Under a sealed press actuator lies a low-pressure oil reservoir. A block of closed-cell foam inside it takes up changes in volume. This part is the reservoir's long body between two end plates.

- End plates: 402.5 mm apart, 206 mm wide and 106 mm high, with a pad in the middle of the top edge that rises 7.5 mm further to meet the actuator. The body must stay within 206 x 106 mm.
- A flat gasket at each end, 1.25 mm thick when clamped.
- A spigot on each plate, 162.4 x 86.4 mm with 6 mm corners, enters the body.
- Four M8 tie rods run the full length, 90 mm either side of the centre and 32 mm above and below it.
- Foam: 163 x 87 mm outside, 392.5 mm long. Oil must also be able to pass along its outside.
- Pressure: 1.7 bar hot, 3 bar when the burst plug opens.
- Mineral oil inside; 60 a year.

The section is the same from end to end but for the mouths, so it is an extrusion in 6063-T6, sawn to 400 mm and faced where the gaskets seal. That alone doesn't make sure that the spigots go in: in the room as extruded they have 0.6 mm of play, and a room 163 mm wide can come out about 1 mm narrow. Both mouths are therefore milled to 164 x 88 mm with 5 mm corners, 5 mm deep. This takes 0.5 mm a side off a room of true size; each spigot enters by 3.75 mm, with 1.6 mm of play. Sixty bodies use only 24 m of profile a year, but the alternative is a welded box with four long seams to keep tight.

The outside is 200 x 100 mm. The foam's 163 x 87 mm room leaves a 6.5 mm wall above and below. Those flat walls decide the strength: at 3 bar, held at both edges over 163 mm, they bend to 94 MPa and bulge about 0.35 mm. At the normal 1.7 bar it is 53 MPa. In the milled mouths these walls are 6 mm thick. Even without help from the thicker wall behind, they bend to 112 MPa at 3 bar and bulge about 0.45 mm; 6063-T6 yields at about 170 MPa.

The tie rods run in 9 mm holes inside the thick corners, outside the oil, so they need no seals. Between the corners a bay 46 mm high reaches out on each side to leave an 8 mm wall. The foam doesn't fill these bays, and they keep an oil way open along its full length.

CAD program (build123d, mm):

```python
"""Accumulator tube."""

from build123d import *

CORNER = 2
TANK_W, TANK_H, TANK_L, TANK_GROOVE, TANK_TIE_X, TANK_TIE_Z = 200, 100, 400, 17, 90, 32
TANK_VOID_W, TANK_VOID_H, TANK_WALL, TANK_BAY = 163, 87, 8, 23
MOUTH_W, MOUTH_H, MOUTH_L = 164, 88, 5  # milled at both ends, so that the spigots enter however the extrusion comes out
CLEARANCE = {4: 4.5, 5: 5.5, 6: 6.6, 8: 9, 10: 11, 12: 13.5, 16: 17, 20: 21}
BACK = (0, 1, 0)


def four(a, b, centre=(0, 0)):
    return [(centre[0] + i * a, centre[1] + j * b) for i, j in ((-1, -1), (1, -1), (1, 1), (-1, 1))]


def outline(points, radius=CORNER):
    """A flat shape from corners (u, v) or (u, v, radius)."""
    with BuildSketch() as sketch:
        Polygon(*[p[:2] for p in points], align=None)
        for u, v, r in [(*p, radius)[:3] for p in points]:
            if r:
                fillet(sketch.vertices().sort_by_distance((u, v, 0))[0], r)
    return sketch.sketch


def prism(shape, y0, y1, edge=0, mode=Mode.ADD):
    """Extrudes a flat shape, drawn in X and Z, from y0 to y1; edge chamfers both ends, or (front, rear)."""
    with BuildPart() as body:
        extrude(shape.moved(Location(Plane.XZ.offset(-y0))), y1 - y0, dir=BACK)
        for end, size in zip((0, -1), edge if isinstance(edge, tuple) else (edge, edge)):
            if size:
                chamfer(body.faces().sort_by(Axis.Y)[end].outer_wire().edges(), size)
    add(body.part, mode=mode)


def seam_marks(width, height, offset, top=True):
    """The fine V grooves along an extrusion's faces."""
    spots = four(width / 2, offset) + (four(offset, height / 2) if top else [])
    return [outline([(u - 1.2, v), (u, v - 1.2), (u + 1.2, v), (u, v + 1.2)], 0) for u, v in spots]


TANK_TIES = four(TANK_TIE_X, TANK_TIE_Z)
TANK_CORNER = 5
TANK_MOUTH = outline(four(MOUTH_W / 2, MOUTH_H / 2), TANK_CORNER)


def tank_profile(marks=True):
    x, bay, z = TANK_VOID_W / 2, TANK_W / 2 - TANK_WALL, TANK_VOID_H / 2
    half = [(x, -z), (x, -TANK_BAY), (bay, -TANK_BAY), (bay, TANK_BAY), (x, TANK_BAY), (x, z)]
    with BuildSketch() as profile:
        RectangleRounded(TANK_W, TANK_H, 6)
        add(outline(half + [(-u, -v) for u, v in half], TANK_CORNER), mode=Mode.SUBTRACT)
        with Locations(*TANK_TIES):
            Circle(CLEARANCE[8] / 2, mode=Mode.SUBTRACT)
        if marks:
            add(seam_marks(TANK_W, TANK_H, TANK_GROOVE, top=False), mode=Mode.SUBTRACT)
    return profile.sketch


with BuildPart() as tube:
    prism(tank_profile(), 0, TANK_L)
    for y in (0, TANK_L - MOUTH_L):
        prism(TANK_MOUTH, y, y + MOUTH_L, mode=Mode.SUBTRACT)

result = tube.part
```
